- Lowers and lifts the heated platen in a thermal cycler's lid; cams drive it through a cross rod.
- Datum: cam shaft axis, lid's middle plane (x), carrier lowered.
- Rod: 4.96 mm, parallel to the shaft, 12.1 mm above it, with retaining clips at x ±66.
- Guides: fixed 12.04 mm bushes on the shaft axis, from x ±66.5 to the lid frame at ±70.5.
- Stroke: 5.5 mm up. Lid ribs hang 26.5 mm above the axis.
- Platen: hangs on four shoulder screws at x ±27, 18 mm before and behind the axis, heads 20 mm above it. Springs round them, 20 mm free and 7.2 N/mm, stand on posts level with the axis; preload 15 to 20 N each.
- The carrier stops the platen after 5.8 mm of spring travel, on lugs 13 mm below the axis, 17 mm before and behind it.
- A 10 mm nut on the frame, 35.5 mm behind the axis, reaches in to x 65.9.
- Load: 216 N up through the springs.
- 4,000 a year.

The load comes up in the middle and is held at both sides, which a U of folded sheet does in one piece: a top plate for the springs and two legs for rod and guides.

The top bends between screws and legs with 108 N x 41.8 mm. Across the screw holes 50.8 mm of width is left, so 2.5 mm sheet sees 4,510 / 52.9 = 85 MPa. Sheet of 2 mm would bend about twice as far. The thickness also sets the springs' preload: 20 - (20 - 2.5) = 2.5 mm, or 18 N each.

Each leg ends in a fork 12.3 mm wide that slides on the bush. It is long enough to hold the bush's middle even when raised. Between fork and rod hole 2.9 mm of metal carries the rod: 108 x 12.3 / 8 over 3.5 mm³ is 47 MPa. The rod holes end 0.4 mm below the bends, where folding would pull a punched hole oval, and the rod has only 0.04 mm of play. So they are left out of the flat blank and drilled to 5 mm after folding, both in one line in a jig. That is one more operation on each of the 4,000 a year.

The legs' lower edges, 7.2 mm below the axis, are the platen's stop. Their corners are cut back 7 mm to clear the nut, at both ends, so the carrier fits either way round.

The part in CadQuery (millimetres):

```python
"""Carrier, lowered. The cam shaft's axis lies at y 63, z 176."""

from math import cos, radians
import cadquery as cq

BLOCK_Y = 63
PITCH = 9
PIVOT = (BLOCK_Y, 176)
PLATEN_BACK = 163
POSTS = [(x, BLOCK_Y + y) for y in (-2 * PITCH, 2 * PITCH) for x in (-3 * PITCH, 3 * PITCH)]
PLATEN_TRAVEL = 5.8  # an empty block takes up 1 of it (100 N), a 0.2 ml tube 3.3 (170 N), one with a domed cap 5 (215 N)
ROD_D = 5
BUSH_D = 12
FRAME_X = 72.5
SLOT_R = 12
PAST_CENTRE = 6
CARRIER_X = 70
CARRIER_TOP = 196
CARRIER_T = 2.5


def rod_height(lift):
    """Height of the cam rod over the pivot when the handle is raised by so many degrees."""
    return SLOT_R / cos(radians(lift - PAST_CENTRE))


ROD_Z = PIVOT[1] + rod_height(0)


def arch(half_width, top, r):
    """A block from the carrier's low edge up to top, with its two top edges along y rounded."""
    return (
        cq.Workplane("XY", origin=(0, BLOCK_Y, low))
        .box(2 * half_width, 64, top - low, centered=(True, True, False))
        .edges("|Y and >Z")
        .fillet(r)
    )


low = PLATEN_BACK + PLATEN_TRAVEL

# sheet bent with inside radii of one thickness
carrier = arch(CARRIER_X, CARRIER_TOP, 2 * CARRIER_T).cut(
    arch(CARRIER_X - CARRIER_T, CARRIER_TOP - CARRIER_T, CARRIER_T)
)

# clear of the release nut
carrier = carrier.cut(
    cq.Workplane("XY", origin=(0, BLOCK_Y, low))
    .pushPoints([(0, -32), (0, 32)])
    .rect(2 * FRAME_X, 14)
    .extrude(PIVOT[1] + 7 - low)
)

carrier = carrier.cut(
    cq.Workplane("XY", origin=(0, 0, CARRIER_TOP - 2 * CARRIER_T))
    .pushPoints(POSTS)
    .circle(6.6 / 2)
    .extrude(3 * CARRIER_T)
)

# rod holes, too near the bends to punch in the flat: drilled after folding, both in one line
carrier = carrier.cut(
    cq.Workplane("YZ")
    .pushPoints([(BLOCK_Y, ROD_Z)])
    .circle(ROD_D / 2)
    .extrude(FRAME_X, both=True)
)

# forks, guided on the bushes
carrier = carrier.cut(
    cq.Workplane("YZ")
    .pushPoints([(BLOCK_Y, PIVOT[1] - 9.5)])
    .slot2D(20 + BUSH_D + 0.3, BUSH_D + 0.3, 90)
    .extrude(FRAME_X, both=True)
)

result = carrier
```
